This part carries the mains equipment of a 3D printer on the outer face of a beam 80 mm high, with slots for M4 and M5 nuts 20 and 60 mm above its lower edge. Taking the beam's middle and lower edge as datum, there is room from x 0 to 400 mm, and about 70 mm outward. Past x 0 only a lead lies on the beam, so the mains plug may stand there. It holds a 0.9 kg power supply, 215 x 115 x 50 mm, fixed from below by M4 screws at x 202.5 and 352.5, 32 mm out; a relay on M4 screws at x 78 and 126, 60 mm up; a mains inlet for a 48 x 28 mm opening with M3 screws 64 mm apart; two M16 and two M12 cable glands, pointing down; and an M4 earth stud. A plastic hood covers the mains end, with M4 screws at x 33 and 146, 112 mm up, and 2.9 mm tapping screws at x 34 and 162, 53 mm out from below. The inlet must be wired with the hood off. 10 a year.

All this equipment sits on one piece of metal, so a single stud earths it. 2 mm aluminium sheet, laser cut and bent, gives every opening in one cut.

There are three faces. The back, 120 mm high, lies on the beam with five M5 screws and carries relay and stud. A shelf 62 mm deep bears the supply and lets the four glands point down. An end flange takes the inlet, which can therefore be bolted and wired in the open before the hood goes on.

The supply's 9 N, 32 mm from the back, makes 290 N mm at the shelf's bend. Over 215 mm of 2 mm sheet (143 mm³) that is 2 MPa, so strength is no issue. Shelf and flange both bend from the back, and a 5 mm relief at their corner keeps the two bends from running into each other. The back's two hood holes take clinch nuts, so the hood's upper screws go in from the front with no loose nut to hold behind.

The part in build123d (millimetres):

```python
"""Supply tray. A back with a shelf below, and an end flange that carries the mains inlet.

The origin is on the beam's outer face, at its lower edge and 230 mm from its middle: add 230 to x for places along the beam. Y is up, Z outward.
"""

from build123d import *

CELL = 40
SHELF_FROM = -210
SHELF_TO = 160
SHELF_H = 120
SHELF_W = 62
SHELF_T = 2
SHELF_R = 2
SUPPLY_X = 47.5
SUPPLY_OUT = 32
SUPPLY_HOLES = 150
SHELF_SCREWS = [*[(x, y) for x in (-20, 130) for y in (CELL / 2, 1.5 * CELL)], (-190, CELL / 2)]
RELAY_AT = (-128, 1.5 * CELL)
RELAY_HOLES = 47.5
EARTH_AT = (-180, 100)
GLANDS = {"stop": (16, -188), "bed": (16, -156), "relay": (12, -112), "supply": (12, -86)}  # thread and place
HOOD_SCREWS = [(-196, 53), (-68, 53)]
HOOD_WELLS = [(-197, 112), (-84, 112)]
INLET_AT, INLET_CUT, INLET_HOLES, CORNER_RELIEF, CLINCH_HOLE = (60, 34), (48, 28), 64, 5, 5.4
CLEAR = {2.9: 3.3, 3: 3.4, 4: 4.5, 5: 5.5, 8: 9}
CUT = Mode.SUBTRACT


def block(x0, x1, y0, y1, z0, z1, mode=Mode.ADD, r=0, about=Axis.Z):
    """A box between two corners, with its edges along one axis rounded."""
    solid = Solid.make_box(abs(x1 - x0), abs(y1 - y0), abs(z1 - z0), Plane((min(x0, x1), min(y0, y1), min(z0, z1))))
    add(solid.fillet(r, solid.edges().filter_by(about)) if r else solid, mode=mode)


def boss(d, start, end, mode=Mode.ADD):
    """A cylinder from one point to another."""
    way = Vector(end) - Vector(start)
    add(Solid.make_cylinder(d / 2, way.length, Plane(origin=start, z_dir=way)), mode=mode)


def bore(d, start, end):
    boss(d, start, end, CUT)


RELAY_SCREWS = [(RELAY_AT[0] + s * RELAY_HOLES / 2, RELAY_AT[1]) for s in (-1, 1)]
BACK_HOLES = [*[(CLEAR[5], *at) for at in SHELF_SCREWS], *[(CLEAR[4], *at) for at in (*RELAY_SCREWS, EARTH_AT)], *[(CLINCH_HOLE, *at) for at in HOOD_WELLS]]
SUPPLY_SCREWS = [(SUPPLY_X + s * SUPPLY_HOLES / 2, SUPPLY_OUT) for s in (-1, 1)]
SHELF_HOLES = [*[(CLEAR[4], *at) for at in SUPPLY_SCREWS], *[(d + 0.4, x, SUPPLY_OUT) for d, x in GLANDS.values()], *[(CLEAR[2.9], *at) for at in HOOD_SCREWS]]
INLET_SCREWS = [(INLET_AT[0] + s * INLET_HOLES / 2, INLET_AT[1]) for s in (-1, 1)]


def bent_section(plane, back, leg, t, r):
    """One square bend: the leg lies along the plane's X, the back along its Y."""
    with BuildSketch(plane, mode=Mode.PRIVATE) as section:
        Polygon((0, 0), (leg, 0), (leg, t), (t, t), (t, back), (0, back), align=None)
        for at, radius in ((0, r + t), (t, r)):
            fillet(section.vertices().sort_by_distance((at, at))[0], radius)
    return section.sketch


def sheet_angle(x0, x1, back, leg, t, r, back_holes, leg_holes):
    """One bend along X: the back lies along Y, the leg along Z."""
    with BuildPart() as angle:
        extrude(bent_section(Plane.ZY.offset(-x0), back, leg, t, r), amount=x1 - x0, dir=(1, 0, 0))
        for d, x, y in back_holes:
            bore(d, (x, y, 0), (x, y, t))
        for d, x, z in leg_holes:
            bore(d, (x, 0, z), (x, t, z))
    return angle.part


(y, z), (high, wide), outer, inner = INLET_AT, INLET_CUT, SHELF_FROM, SHELF_FROM + SHELF_T
with BuildPart() as tray:
    add(sheet_angle(SHELF_FROM + CORNER_RELIEF, SHELF_TO, SHELF_H, SHELF_W, SHELF_T, SHELF_R, BACK_HOLES, SHELF_HOLES))
    flange = Plane(origin=(SHELF_FROM, CORNER_RELIEF, 0), x_dir=(0, 0, 1), z_dir=(0, 1, 0))
    extrude(bent_section(flange, CORNER_RELIEF, SHELF_W, SHELF_T, SHELF_R), amount=SHELF_H - CORNER_RELIEF, dir=(0, 1, 0))
    block(outer, inner, y - high / 2, y + high / 2, z - wide / 2, z + wide / 2, CUT)
    for at in INLET_SCREWS:
        bore(CLEAR[3], (outer, *at), (inner, *at))

result = tray.part
```
